Two flat links join a piston rod to a crank inside a closed, greased actuator housing. One pin is needed at each end of the pair.

- Middle member (crank or rod eye): 20 mm thick, 16 mm hole.
- Links: one on each side, 12 mm thick, with plain bushes of 16 mm bore. Each needs 0.25 mm of play on both faces.
- Force between the middle member and the pair: up to 20.6 kN, when the valve is jammed near open at 8.5 bar air.
- Motion: the links swing through less than a quarter turn.
- One pin is pushed in endwise through a threaded hole 24 mm clear, with whatever holds its rear end already on. The other end must be secured by hand afterwards.
- Housing walls leave 59 mm either side of the middle.
- 800 a year.

The pin works in double shear, so each side carries 10.3 kN. At 15.95 mm diameter that is 52 MPa of shear on 200 mm², and 54 MPa of pressure on each 12 mm bush. Bending loads it most: from the middle of a link to the middle of the half eye beside it is 6 + 0.25 + 5 = 11.25 mm, so the moment is 116 N m, and on a section modulus of 398 mm³ that is 291 MPa. Alloy steel 42CrMo4, turned from quenched and tempered bar and blackened, yields at 750 MPa or more and has ample strength for this.

Circlips hold it: they go on by hand, and a 16 mm clip is under 23 mm across, so it passes the 24 mm hole. The grooves are 15.2 mm in diameter and 1.1 mm wide. They begin 22.5 mm from the middle: half the eye (10), the link (12) and two gaps of 0.25.

Beyond each groove 2.4 mm of metal backs the clip, which makes the pin 52 mm long. The ends are chamfered by 0.5 mm to find the bushes.

CAD program (FreeCAD, mm):

```python
"""Link pin."""

import FreeCAD as App
import Part
from FreeCAD import Vector

PLAY = 0.05  # off the shaft of a running or slip fit
ARM_T = 20
PIN_D = 16
LINK_BUSH = (16, 18, 12)
SIDE_PLAY = 0.25
CLIP_GROOVE = 15.2
CLIP_SLOT = 1.1
PIN_END = 3.5
LINK_T = LINK_BUSH[2]
CLIP_Z = ARM_T / 2 + LINK_T + 2 * SIDE_PLAY


def ring(bore, outside, height, foot=0):
    base = Vector(0, 0, foot)
    return Part.makeCylinder(outside / 2, height, base).cut(Part.makeCylinder(bore / 2, height, base))


half = CLIP_Z + PIN_END
pin = Part.makeCylinder((PIN_D - PLAY) / 2, 2 * half, Vector(0, 0, -half))
pin = pin.makeChamfer(0.5, [e for e in pin.Edges if isinstance(e.Curve, Part.Circle)])
for z in (CLIP_Z, -CLIP_Z - CLIP_SLOT):
    pin = pin.cut(ring(CLIP_GROOVE, PIN_D, CLIP_SLOT, z))

result = pin
Part.show(result)
```
